- Covers the shoulder motor of a welding robot against spatter, dust and knocks, and closes the hand hole to the motor's plug.
- Datum: the flat barrel face, with the motor's axis as centre; x to the rear, y up, z outward.
- The motor stands out of a 170 mm opening, which has four notches for a screwdriver out to 179 mm. It is 120 mm across its corners up to z = 102, then 76 mm across up to z = 140.
- Hand hole: the area spanned by circles at (−6, −84) radius 26, (36, −130) radius 24 and (52, −84) radius 24.
- M4 threads, 8 mm deep, at (90, 0), (0, 90), (−90, 0) and (50, −160).
- No load but its own weight and a leaning hand. The motor is rated 2 kW and warms the cap.
- 200 a year.

A deep shell with a flat apron on one side is awkward to fold or turn. At 200 a year it repays a pattern, so it is sand-cast in A356, mouth down over a core. Aluminium also spreads the motor's heat.

The inside follows the motor: about 123 mm across beside the brake, which leaves 1.6 mm at its corners, then 84 mm round the encoder. The floor is at z = 146, 6 mm past the motor's end. Walls are about 4 mm thick and lean a little over 1° so the pattern draws.

The foot is 192 mm across, to cover the opening and carry three screws. The apron is 4.8 mm thick, laps the hand hole by 9 mm and reaches down to the fourth screw. Only foot and holes are milled.

Twenty-four ribs stand about 2 mm proud and add a little surface. A boss on the underside has an M6 thread with a plug. Paint finishes it.

The part in build123d (millimetres):

```python
"""Motor cap."""

import functools
import math
from typing import NamedTuple
from build123d import *

AT_BASE = Location()
DRAFT = 1.5  # on castings
STOCK = 3  # for machining, on castings
PITCH = {3: 0.5, 4: 0.7, 5: 0.8, 6: 1, 8: 1.25, 10: 1.5, 12: 1.75, 16: 2}
CLEAR = {3: 3.4, 4: 4.5, 5: 5.5, 6: 6.6, 8: 9, 10: 11, 12: 13.5, 16: 18}
ORIGIN = (0, 0)


class Holes(NamedTuple):
    axis: str
    at: list
    start: float
    end: float
    d: float
    kind: str = "drill"  # or "ream", "tap"
    through: bool = True
    sink: tuple = ()  # counterbore: diameter, depth
    pitch: float = 0

    @property
    def way(self):
        """The way out of the hole's mouth."""
        return 1 if self.start > self.end else -1

    @property
    def seat(self):
        """Where a screw's head bears."""
        return self.start - self.way * (self.sink[1] if self.sink else 0)


class Pocket(NamedTuple):
    axis: str
    outline: list
    start: float
    end: float
    lead: float = 0  # chamfer of the mouth
    fit: bool = False  # bored to H7


def clearance(axis, at, start, end, m, sink=()):
    return Holes(axis, at, start, end, CLEAR[m], sink=sink)


def rounded(a0, a1, b0, b1, r):
    return [(a0 + r, b0 + r, r), (a1 - r, b0 + r, r), (a1 - r, b1 - r, r), (a0 + r, b1 - r, r)]


def grown(outline, by):
    return [(a, b, r + by) for a, b, r in outline]


def polar(r, angle, spot=ORIGIN):
    return spot[0] + r * math.cos(math.radians(angle)), spot[1] + r * math.sin(math.radians(angle))


def ring(pcd, count, spot=ORIGIN, start=0):
    return [polar(pcd / 2, start + 360 * k / count, spot) for k in range(count)]


def point(axis, spot, w):
    a, b = spot
    return Vector({"X": (w, a, b), "Y": (a, w, b), "Z": (a, b, w)}[axis])


def along(axis, spot, w, way=1, spin=0):
    """The place of a piece whose own z runs along the axis."""
    return Location(Plane(point(axis, spot, w), point(axis, (1, 0), 0), point(axis, ORIGIN, way))) * Rot(0, 0, spin)


def band(axis, outline, w):
    """The face inside an outline."""
    if len(outline) == 1:
        return Face(Wire.make_circle(outline[0][2], Plane(along(axis, outline[0][:2], w))))
    pairs = list(zip(outline, outline[1:] + outline[:1]))
    normals = [math.degrees(math.atan2(q[1] - p[1], q[0] - p[0]) - math.acos((p[2] - q[2]) / math.dist(p[:2], q[:2]))) for p, q in pairs]
    edges = []
    for (p, q), before, after in zip(pairs, normals[-1:] + normals, normals):
        turn = (after - before) % 360
        edges.append(Edge.make_three_point_arc(*(point(axis, polar(p[2], before + turn * k / 2, p), w) for k in range(3))))
        edges.append(Edge.make_line(*(point(axis, polar(c[2], after, c), w) for c in (p, q))))
    return Face(Wire(edges))


def prism(axis, outline, start, end):
    return Solid.extrude(band(axis, outline, start), point(axis, ORIGIN, end - start))


def drafted(axis, outline, start, end, edge=0, draft=DRAFT):
    """A prism that narrows toward its end, with a rounded edge there."""
    face, way = band(axis, outline, start), point(axis, ORIGIN, end - start)
    solid = Solid.extrude_taper(face if face.normal_at().dot(way) > 0 else -face, way, draft)
    return solid.fillet(edge, max(solid.faces(), key=lambda f: f.center().dot(way)).edges()) if edge else solid


def spun(profile, place=AT_BASE):
    """A solid of revolution from points (diameter, z); a third number rounds that corner."""
    face = Face(Wire.make_polygon([(p[0] / 2, 0, p[1]) for p in profile]))
    for d, z, r in (p for p in profile if len(p) == 3):
        face = face.fillet_2d(r, [face.vertices().sort_by_distance((d / 2, 0, z))[0]])
    return Solid.revolve(face, 360, Axis.Z).moved(place)


def hole_profile(h):
    """Threads are plain at the major diameter; a blind one is drilled three pitches deeper."""
    depth, mouth = abs(h.end - h.start), [(h.sink[0], 0), (h.sink[0], -h.sink[1]), (h.d, -h.sink[1])] if h.sink else [(h.d, 0)]
    if h.through:
        return [(0, 0), *mouth, (h.d, -depth), (0, -depth)]
    core, floor = h.d - h.pitch, depth + 3 * h.pitch + (h.kind == "ream")
    return [(0, 0), *mouth, *([(h.d, -depth)] if h.pitch else []), *([(core, -depth)] if h.pitch else []), (core, -floor), (0, -floor - 0.3 * core)]


def room(feature):
    """The solids that a feature takes away."""
    f = feature
    if isinstance(f, Holes):
        return [spun(hole_profile(f), along(f.axis, spot, f.start, f.way)) for spot in f.at]
    if f.lead and len(f.outline) > 1:
        return [prism(f.axis, f.outline, f.start, f.end), drafted(f.axis, grown(f.outline, f.lead), f.start, f.start + math.copysign(f.lead, f.end - f.start), draft=45)]
    if f.lead:
        d, depth, place = 2 * f.outline[0][2], abs(f.end - f.start), along(f.axis, f.outline[0][:2], f.start, 1 if f.start > f.end else -1)
        return [spun([(0, 0), (d + 2 * f.lead, 0), (d, -f.lead), (d, -depth), (0, -depth)], place)]
    return [prism(f.axis, f.outline, f.start, f.end)]


def cut(*features):
    """Takes holes and pockets out of the piece that is being built."""
    for feature in features:
        add(room(feature), mode=Mode.SUBTRACT)


PLUG_WAY = [(-6, -84, 26), (36, -130, 24), (52, -84, 24)]  # from the motor's axis: hand hole for the motor's plug, under the cap's apron
CAP_SPOTS = [*ring(180, 4)[:3], (50, -160)]
APRON = [*grown(PLUG_WAY[:2], 9), (*CAP_SPOTS[3], 10), *grown(PLUG_WAY[2:], 9)]
CAP_D, CAP_SHOULDER, NOSE_D, CAP_END, CAP_WALL, CAP_RIBS = 132, 112, 92, 150, 4, 24  # along z from the barrel's face
CAP_FOOT = Pocket("Z", rounded(-125, 125, -200, 125, 1), -STOCK - 1, 0)
CAP_HOLES = clearance("Z", CAP_SPOTS, 8, 0, 4, (9, 4))
CAP_VENT_Z = 40
CAP_VENT = Holes("Y", [(0, CAP_VENT_Z)], -CAP_D / 2 - 8, -CAP_D / 2 + 5, 6, "tap", True, (16, 4), PITCH[6])


@functools.cache
def motor_cap_skin():
    with BuildPart() as cap:
        add(spun([(0, -STOCK), (192, -STOCK), (191.5, 5, 2), (CAP_D + 3, 5.5, 3), (CAP_D - 1, CAP_SHOULDER, 12), (NOSE_D + 2, CAP_SHOULDER + 9, 4), (NOSE_D, CAP_END, 12), (0, CAP_END)]))
        add(drafted("Z", APRON, -STOCK, 4.8))
        with PolarLocations(0, CAP_RIBS, start_angle=180 / CAP_RIBS):
            add(drafted("Z", [(CAP_D / 2 - 3, 0, 4.5), (CAP_D / 2 - 0.8, 0, 4.5)], 3, CAP_SHOULDER - 14, draft=1.1))
        add(drafted("Z", rounded(-12, 12, CAP_VENT.start + 1, 12 - CAP_D / 2, 5), 3, CAP_VENT_Z + 12, 2))
    return cap.part


@functools.cache
def motor_cap_room():
    inner, nose = CAP_D - 2 * CAP_WALL, NOSE_D - 2 * CAP_WALL
    return spun([(0, -STOCK), (inner + 3.5, -STOCK), (inner - 1, CAP_SHOULDER - CAP_WALL, 9), (nose + 2, CAP_SHOULDER + 9 - CAP_WALL, 8), (nose, CAP_END - CAP_WALL, 8), (0, CAP_END - CAP_WALL)])


with BuildPart() as cap:
    add(motor_cap_skin())
    add(motor_cap_room(), mode=Mode.SUBTRACT)
    cut(CAP_FOOT, CAP_HOLES, CAP_VENT)

result = cap.part
```
